When a toy robot's arm is folded, its wrist should look like a closed fist. When the palm swings open, the cover over the wrist must give way and later shut again. Two per robot, one design for both arms: 200,000 a year.

Datum: the cover's hinge, a 2 mm steel pin; y toward the hand, z toward the track, x from the middle.
- The pin is held in forearm bosses whose inner faces are at x = ±21.4. Beyond y = 28 the room widens to ±24, where the palm's discs begin.
- Wrist axis: y = 38, z = 17. A fixed web there reaches 13.1 mm from the axis.
- The opening palm pushes the cover outward by 22°; the forearm should stop it at 26°. The stop is the end of the forearm's floor, at y = 3, whose inner face is at z = -2.7.
- A light torsion spring, 3.2 mm across, sits on the pin from x = 12 to 15.4. One leg presses down 2.5 to 5 mm behind the pin with 0.9 N mm while the cover is shut, and about 1.6 N mm at 22°.
- The spring need shut the cover only when the arm is folded. The forearm then stands hand up, leaning 15.5° toward the cover's side.

The toy is dropped from 850 mm.

The spring is very weak, so the cover must be light and free. It is one ABS skin under 2 mm thick, turning on 2.3 mm holes over the 2 mm pin.

From the hinge a flat plate runs to the wrist, then wraps round it as a part barrel. The barrel's inner radius is 13.9 mm, 0.8 mm clear of the fixed web, and its outer radius is 15.8 mm. The plate is 42 mm wide between the forearm's bosses. The barrel widens to 47.2 mm, which nearly fills the space between the palm's discs.

A window at x = 11 to 16.5 clears the spring's coil. A ledge behind the pin takes its leg, so the spring turns the cover shut. It can do so only with the arm folded: the cover weighs about 7 g, centred 34 mm from the pin, and with the forearm level these 2.3 N mm would beat the spring. On the folded arm the weight pulls it open with only 0.2 N mm when shut and 1.0 N mm at 22°, less than the spring gives at either place.

Plate and barrel don't draw in the same direction as the cover sits on the arm. Tilted 35° in the mould, both do, and only the hinge holes need side pins. The badge, knuckle bar and finger grooves are decoration.

CAD program (build123d, mm):

```python
"""Fist cover. The origin is the arm's elbow axis, not the hinge; the axes point as in the brief.
The hinge is at y = 95, z = -17, and the wrist axis at y = 133, z = 0."""

import math
from build123d import *

def rect(a0, a1, b0, b1, radius=0):
    return [(a0, b0, radius), (a1, b0, radius), (a1, b1, radius), (a0, b1, radius)]


SIDE = Plane.YZ
TOP = Plane.XY
PIN_FREE = 2.3
FOREARM = 133
FIST_AT, FIST_LUG, FIST_HALF, FIST_BARREL_HALF = (95, -17), 4.8, 21, 23.6
FIST_BARREL, FIST_LIP, FIST_TILT = (13.9, 15.8), (143.2, 12), 35  # the tilt at which it leaves its mould
FIST_BADGE = [(9.5, 103), (14, 113), (9, 124.5)]
FIST_MARK = [(2.9, 106), (0, 112)], [(3.9, 114.8), (4.2, 114.8), (5.4, 109.2), (7.8, 106), (7.6, 105.7), (4, 108.5)]
FIST_WINDOW, FIST_GROOVES = (11, 16.5, 100.5), (-10.5, 0, 10.5)
FIST_HEEL = rect(90, 92.5, -19.5, -18.2)  # the ledge behind the pin that the spring presses on


def tan(degrees):
    return math.tan(math.radians(degrees))


def polar(radius, angle, about=(0, 0)):
    return about[0] + radius * math.cos(math.radians(angle)), about[1] + radius * math.sin(math.radians(angle))


def turned(points, angle, to=(0, 0)):
    """Plane points turned about their origin, which is then moved."""
    return [(*polar(math.hypot(*p[:2]), math.degrees(math.atan2(p[1], p[0])) + angle, to), *p[2:]) for p in points]


def flipped(points):
    return [(-p[0], *p[1:]) for p in reversed(points)]


def both(half):
    """A symmetric outline or set of corners from its right half."""
    return [*half, *flipped([p for p in half if p[0]])]


def outline(points, inset=0.0):
    """A closed wire through corners (a, b) or (a, b, radius), moved inward by inset."""
    flat = [Vector(p[0], p[1]) for p in points]
    sense = math.copysign(1, sum(a.cross(b).Z for a, b in zip(flat, flat[1:] + flat[:1])))
    corners = []
    for k, p in enumerate(flat):
        come, go = (p - flat[k - 1]).normalized(), (flat[(k + 1) % len(flat)] - p).normalized()
        bend = math.atan2(come.cross(go).Z, come.dot(go))
        p += Vector(0, 0, sense).cross(come + go) * (inset / (1 + come.dot(go)))
        if len(points[k]) > 2 and points[k][2]:
            radius = max(points[k][2] - inset * sense * math.copysign(1, bend), 0.2)
            leg = radius * math.tan(abs(bend) / 2)
            corners.append([p - come * leg, p + (go - come).normalized() * (radius / math.cos(bend / 2) - radius), p + go * leg])
        else:
            corners.append([p])
    edges = []
    for corner, following in zip(corners, corners[1:] + corners[:1]):
        edges += [Edge.make_three_point_arc(*corner)] if len(corner) > 1 else []
        edges.append(Edge.make_line(corner[-1], following[0]))
    return Wire(edges)


def mound(plane, points, levels, ruled=True):
    """A loft of one outline through levels (height, inset) above a plane."""
    with BuildPart(mode=Mode.PRIVATE) as body:
        loft([plane.offset(height) * Face(outline(points, inset)) for height, inset in levels], ruled=ruled, clean=False)
    return body.solid()


def prism(plane, points, start, end, draft=0.0):
    """An outline extruded from start to end; it narrows on the way by the draft angle."""
    if draft:
        return mound(plane, points, [(start, 0), (end, abs(end - start) * tan(draft))])
    with BuildPart(mode=Mode.PRIVATE) as body:
        extrude(plane.offset(start) * Face(outline(points)), amount=end - start, dir=plane.z_dir, clean=False)
    return body.solid()


def block(x0, x1, y0, y1, z0, z1):
    return prism(TOP, rect(x0, x1, y0, y1), z0, z1)


def spindle(plane, at, steps):
    """A round body square to a plane, through steps (height, diameter)."""
    rim = [(0, 0, steps[0][0]), *((d / 2, 0, height) for height, d in steps), (0, 0, steps[-1][0])]
    with BuildPart(mode=Mode.PRIVATE) as body:
        revolve(Face(Wire.make_polygon(rim)), Axis.Z, clean=False)
    return plane * (Pos(*at[:2]) * body.solid())


def peg(plane, at, d, start, end, draft=0.0):
    """A pin, boss or hole of diameter d at start; it narrows toward end by the draft angle."""
    return spindle(plane, at, [(start, d), (end, d - 2 * abs(end - start) * tan(draft))])


def pair(shape):
    return [shape, shape.mirror(SIDE)]


def fist_line(radius, back, lip):
    """A face of the fist cover, from its pin round the wrist to its lip."""
    barrel = [(*polar(radius / math.cos(math.radians(17)), angle, (FOREARM, 0)), radius - 3) for angle in (-96, -62, -28, 6)]
    return [(FIST_AT[0], back), polar(radius, -118, (FOREARM, 0)), *barrel, (*polar(radius, 25, (FOREARM, 0)), 4), lip]


def fist_faces():
    inner, outer = FIST_BARREL
    return fist_line(outer, -18.7, (FIST_LIP[0] + 1.3, FIST_LIP[1] + 0.6)), fist_line(inner, -16.9, FIST_LIP)


def spring_window():
    x0, x1, end = FIST_WINDOW
    return block(x0, x1, 90, end, -22, -12)


outer, inner = fist_faces()
slope = math.degrees(math.atan2(outer[1][1] - outer[0][1], outer[1][0] - outer[0][0]))
back = Plane((0, *outer[0]), x_dir=(1, 0, 0), z_dir=(0, *polar(1, 90 + slope)))
on_back = lambda points: [(x, y - FIST_AT[0]) for x, y in points]
with BuildPart() as fist:
    add(prism(SIDE, outer + inner[::-1], -FIST_BARREL_HALF, FIST_BARREL_HALF))
    add(pair(block(FIST_HALF, 30, 90, outer[1][0] - 1, -22, -8)), mode=Mode.SUBTRACT)
    web = turned([(0, 0), (FIST_LUG / 2 - 0.05, 0.2), (FIST_LUG / 2 + 0.1, -2.2), (0, -2.2)], FIST_TILT, FIST_AT)
    add(pair(peg(SIDE, FIST_AT, FIST_LUG, FIST_WINDOW[1] - 1, FIST_HALF) + prism(SIDE, web, FIST_WINDOW[1] - 1, FIST_HALF)))
    # badge, knuckle bar, studs and finger grooves
    add(prism(back, on_back(both(FIST_BADGE)), 0.3, -1.2, 30))
    add([prism(back, on_back(points), -0.6, -1.4, -20) for points in (both(FIST_MARK[0]), FIST_MARK[1], flipped(FIST_MARK[1]))], mode=Mode.SUBTRACT)
    front = Plane((0, *polar(FIST_BARREL[1], -79, (FOREARM, 0))), x_dir=(1, 0, 0), z_dir=(0, *polar(1, -79)))
    add([prism(front, rect(x0, x1, -3, 3), -0.5, 0.9, 30) for x0, x1 in ((-12.2, -8.5), (-8.4, 8.4), (8.5, 12.2))])
    add([peg(front, (x, 0), 4.2, -0.3, 0.5, 35) for x in (-16, 16)])
    vee = lambda x: Pos(0, FOREARM, 0) * Rot(-60, 0,
        0) * Solid.revolve(Face(outline([(x - 0.5, FIST_BARREL[1] - 0.7), (x + 0.5, FIST_BARREL[1] - 0.7), (x + 2, FIST_BARREL[1] + 1.6),
            (x - 2, FIST_BARREL[1] + 1.6)])), 95, Axis.X)
    add([vee(x) for x in FIST_GROOVES], mode=Mode.SUBTRACT)
    add([spring_window(), peg(SIDE, FIST_AT, PIN_FREE, -30, 30), block(-FIST_WINDOW[1], FIST_WINDOW[1], 90, FIST_AT[0] + 1.6, -22, -12)],
        mode=Mode.SUBTRACT)
    _, (front, low, _), (_, high, _), _ = FIST_HEEL
    add(prism(SIDE, FIST_HEEL, FIST_WINDOW[0] + 0.3, FIST_HALF))
    add(prism(SIDE, [(front, low), (FIST_AT[0], FIST_AT[1] - FIST_LUG / 2 + 0.1), (FIST_AT[0] - 1.6, FIST_AT[1]), (front, high)], FIST_WINDOW[1], FIST_HALF))

result = fist.part
```
